This part closes the underside of a drone's turning camera stage, 38 mm below a similar part (middle to middle), with three 25 mm leg booms clamped between them at 60°, 180° and 300° from the view direction x. From the pan axis, the clamps stand at radii 31 and 69 mm with M3 bolts 16 mm to each side; a bearing housing has a 27.9 mm spigot and three M3 threads at radius 17.5 mm from 0°; a 3 mm locating pip enters at (24.5, 0); below hang a 46 × 84 mm circuit board centred at x = −39 mm, with holes 37 × 75 mm apart, and a 30 × 72 mm battery centred at (−91, 14), long side across the view, with two 12 mm straps. One foot, at radius 291 mm, may take the whole 73 N of the aircraft; 100 are needed a year, for outdoor use.

With the part above it, this plate forms a deep beam, so thin sheet is enough. I use 2 mm 7075 aluminium, routed and anodised.

Each boom gets an arm 40 mm wide, with a 27 × 28 mm window between its clamps. Two 6 mm rails remain beside the window. If one foot takes 73 N, the moment at the window's middle is 73 × 241 = 17.6 N m. Even without help from the boom, that is 464 N over 38 mm of depth, or 19 MPa in the rails' 24 mm².

The 28 mm bore centres the bearing housing. The outline widens to cover the circuit board, with two 26 × 12 mm slots above it.

Behind the board, a 42 × 66 mm shelf carries the battery. Four narrow slots pass its straps close to the battery's sides, so they can't wander.

The model, in build123d:

```python
"""Pan bottom plate."""

import math
from build123d import *

PLATE = 2
M3_HOLE = 3.2
CORNER = 3  # round_corners' default; this plate's outline takes 2
CLAMP_H = 18
BOLT_Y = 16
FACE = CLAMP_H + PLATE  # from a tube's axis to the outside of a plate on its clamp
PAN_HOUSING = (28, 42, 17.5)
BOOMS = (60, 180, 300)
PAN_CLAMPS = (31, 69)
DRIVER_LEG = (22, 27)
STABILISER = (46, 84)
STABILISER_X = -39
STABILISER_HOLES = (37, 75)
PACK = (30, 72, 16)
PACK_AT = (-91, 14)
PACK_STRAP_W = 12
PACK_STRAP_Y = (-6, 34)
SHELF_LIP = 3


def polar(angle, r, across=0):
    a = math.radians(angle)
    return r * math.cos(a) - across * math.sin(a), r * math.sin(a) + across * math.cos(a)


def circle_of(r, count, start=0):
    return [polar(start + 360 * k / count, r) for k in range(count)]


def clamp_holes(radii, angles=(0,)):
    return [polar(a, r, y) for a in angles for r in radii for y in (-BOLT_Y, BOLT_Y)]


def holes(points, d=M3_HOLE):
    with Locations(*points):
        Circle(d / 2, mode=Mode.SUBTRACT)


def round_corners(sketch, radius=CORNER):
    """Rounds every corner at which the outline breaks."""
    def breaks(vertex):
        ways = [e.tangent_at(t) for e in sketch.edges() for t in (0, 1) if (e.position_at(t) - Vector(vertex)).length < 1e-4]
        return abs(ways[0].dot(ways[1])) < 0.999
    fillet([v for v in sketch.vertices() if breaks(v)], radius)


STABILISER_POSTS = [(i * STABILISER_HOLES[0] / 2, j * STABILISER_HOLES[1] / 2) for i in (-1, 1) for j in (-1, 1)]


def pan_outline():
    Circle(30)
    with PolarLocations(0, len(BOOMS), BOOMS[0]):
        Rectangle(PAN_CLAMPS[1] + 5, 2 * FACE, align=(Align.MIN, Align.CENTER))


def pan_holes():
    Circle(PAN_HOUSING[0] / 2, mode=Mode.SUBTRACT)
    with PolarLocations(sum(PAN_CLAMPS) / 2, len(BOOMS), BOOMS[0]):
        RectangleRounded(27, 28, 4, mode=Mode.SUBTRACT)
    holes(clamp_holes(PAN_CLAMPS, BOOMS) + circle_of(PAN_HOUSING[2], 3))


with BuildPart() as plate:
    with BuildSketch() as outline:
        pan_outline()
        with Locations((STABILISER_X, 0)):
            Rectangle(*STABILISER)
        with Locations((PACK_AT[0] - PACK[0] / 2 - 2 * SHELF_LIP, -FACE)):  # shelf for the gimbal's pack
            Rectangle(PACK[0] + 4 * SHELF_LIP, FACE + PACK_STRAP_Y[1] + PACK_STRAP_W, align=Align.MIN)
        round_corners(outline, 2)
        with Locations(*[(PACK_AT[0] + s * (PACK[0] + SHELF_LIP) / 2, y) for s in (-1, 1) for y in PACK_STRAP_Y]):
            SlotCenterToCenter(PACK_STRAP_W, SHELF_LIP, 90, mode=Mode.SUBTRACT)  # its two straps pass through
        pan_holes()
        with Locations((STABILISER_X, -31), (STABILISER_X, 31)):
            SlotOverall(26, 12, mode=Mode.SUBTRACT)
        holes([(STABILISER_X + x, y) for x, y in STABILISER_POSTS] + [(sum(DRIVER_LEG) / 2, 0)])
    extrude(amount=PLATE)

result = plate.part
```
